Please design the case of a vacuum gate valve: the flat housing in which a carriage rolls the gate across the port. We need 400 a year.

Distances run from its open end, which sits 3 mm deep in a body flange's 59.6 × 24.6 mm socket. The port axis is at 77.7 mm and an end wall closes the case at 107.2 mm. One port flange has a 40.9 mm spigot. The opposite one has a 50.9 mm spigot and carries the gate's seat. Both are 13 mm thick, and port face to port face may be 60 mm at most.

The carriage enters at the open end. Its 19.6 mm wheels roll on the wall opposite the seat, 20 mm from the seat's face, between 23.9 and 28.2 mm either side of the middle. They press on it with up to 640 N in all. Side rollers measure 56.9 mm across, and joining the ports may narrow the inside by about 0.2 mm.

Inside is vacuum to 1e-9 mbar, outside is air, and the valve is baked at 150 °C.

The case is a long, low room with straight tracks. Milled from solid it would be a pocket 107 mm deep and 20 mm high, which takes too long, so I start from stock 60 × 25 × 2.5 mm tube in 304, which welds well and suits vacuum.

The tube is already 20 mm high inside. Broaching widens it to 57.2 mm, so the rollers still have 0.05 mm a side after the ports' welds have drawn it in by 0.2 mm. One section runs the whole length, so the broach passes straight through.

The broad walls stay 2.5 mm thick. With no help from the narrow walls, 1 bar bends them with 0.1 × 57.2²/8 = 41 N·mm per mm, or about 40 MPa.

The port holes are bored 41 and 51 mm. The smaller lies in the track wall and ends 3.4 mm inside the wheels' path. The open end is skimmed to 59.5 × 24.5 mm to fit the body flange, and its inner edge is broken 0.3 mm to lead the carriage in. Electropolishing follows welding.

The part in FreeCAD (millimetres):

```python
"""Case.

The origin is on the port axis, midway between the broad walls; x runs to the end wall, z to the seat.
CASE_END and PORT_X count from the body flange's far face, 8.3 mm outside the case's open end.
"""

import FreeCAD as App
import Part
from FreeCAD import Vector

EDGE = 0.3
SIDE = 0.1
CASE_W, CASE_T, CASE_WALL, CASE_R = 60, 25, 2.5, 2.5
CASE_END = 115.5
PORT_X = 86
TRACK_W, TRACK_R = 57.2, 0.5                              # broached; the ports' welds then draw it in by about 0.2
CASE_SOCKET, CASE_SKIM = 3, 0.25                          # the tube's end is milled to fit the body flange
SPIGOT_D = 41
SEAT_SPIGOT = 51
PLATE = 11.3
CASE_X = PLATE - CASE_SOCKET
SEAT_Y = CASE_T / 2 - CASE_WALL


def disc(d, z0, z1):
    """A round boss, or a bore, from z0 to z1."""
    return Part.makeCylinder(d / 2, z1 - z0, Vector(0, 0, z0))


def bar(w, t, r, x0, x1):
    """A bar along x with rounded corners, from x0 to x1."""
    box = Part.makeBox(x1 - x0, w, t, Vector(x0, -w / 2, -t / 2))
    corners = [e for e in box.Edges if abs(e.Vertexes[0].X - e.Vertexes[1].X) > 0.01]
    return box.makeFillet(r, corners)


start = CASE_X - PORT_X
shoulder = PLATE + SIDE - PORT_X

socket = bar(CASE_W - 2 * CASE_SKIM, CASE_T - 2 * CASE_SKIM, CASE_R, start, shoulder)
tube = bar(CASE_W, CASE_T, CASE_R, shoulder, CASE_END - PORT_X)
case = socket.fuse(tube).removeSplitter()
case = case.cut(bar(TRACK_W, 2 * SEAT_Y, TRACK_R, -PORT_X, PORT_X))

mouth = [e for e in case.Edges
         if abs(e.CenterOfMass.x - start) < 0.01
         and abs(e.CenterOfMass.y) < TRACK_W / 2 + 0.01
         and abs(e.CenterOfMass.z) < SEAT_Y + 0.01]
case = case.makeChamfer(EDGE, mouth)                      # leads the carriage in

case = case.cut(disc(SEAT_SPIGOT, 0, CASE_T))
case = case.cut(disc(SPIGOT_D, -CASE_T, 0))

result = case
Part.show(result)
```
